A thumb slider on the side of a hydraulic hand tool opens the release valve. This part carries the slider's push down to the valve's rocker, and keeps the slider from falling out of the housing. Heights are from the slider's middle.

- Slider: two 6 mm plastic bosses at −2 and +6, with 2.4 mm cored holes 9 mm deep.
- Housing: the bosses run in a slot 6.25 mm wide, whose inner end lies 0.2 mm short of their faces.
- Rocker: a tip 1.5 mm thick at −38, straight below the bosses, 1.3 to 2.8 mm behind their faces.
- Pump body: a flat side 3.2 mm behind the boss faces, from −11.5 downward.
- Travel 5 mm down; up to 30 N.
- Indoor damp, some oil.
- 2,000 a year.

A flat strip does the whole job, because bosses and rocker tip lie in line. It is laser cut from S235 sheet, tumbled and zinc plated against damp.

The 3.2 mm between bosses and pump sets the thickness: 3.04 mm over the plating leaves 0.2 mm to slide in, and covers the rocker's tip fully. The load is nothing to it, 30 / (9 x 3.04) = 1.1 MPa.

The width of 9 mm comes from the slot. It overlaps the 6.25 mm opening by 1.4 mm on each side, so the slider cannot pull out. The lower end stops at −37.9, 0.1 mm above the rocker, so the link does not hold the valve open at rest.

Two 3.2 mm holes clear 2.9 mm tapping screws, whose heads sit above the pump body. The corners are rounded by 1 mm so that they do not catch.

CAD program (OpenSCAD, mm):

```openscad
// Slider link. About the middle of the slider; y is up.

$fn = 96;

PUMP_Z = 148;
PIVOT = [7.5, 3];
ROCKER_TIP = PUMP_Z + PIVOT[1] + 2.5; // halfway through its swing the tip is level with the pivot, 30 from it
SLIDER_AT = [-22.5, -31, 191.5];
SLIDER_SCREWS = [-2, 6];
LINK_W = 9;
LINK_T = 3.04;

eps = 0.01;

difference() {
    translate([-LINK_W / 2, ROCKER_TIP + 0.1 - SLIDER_AT[2], 0])
        linear_extrude(LINK_T)
            offset(r = 1)
                offset(delta = -1)
                    square([LINK_W, SLIDER_AT[2] + SLIDER_SCREWS[1] + LINK_W / 2 - ROCKER_TIP]);

    for (at = SLIDER_SCREWS)
        translate([0, at, -eps])
            cylinder(r = 1.6, h = LINK_T + 2 * eps);
}
```
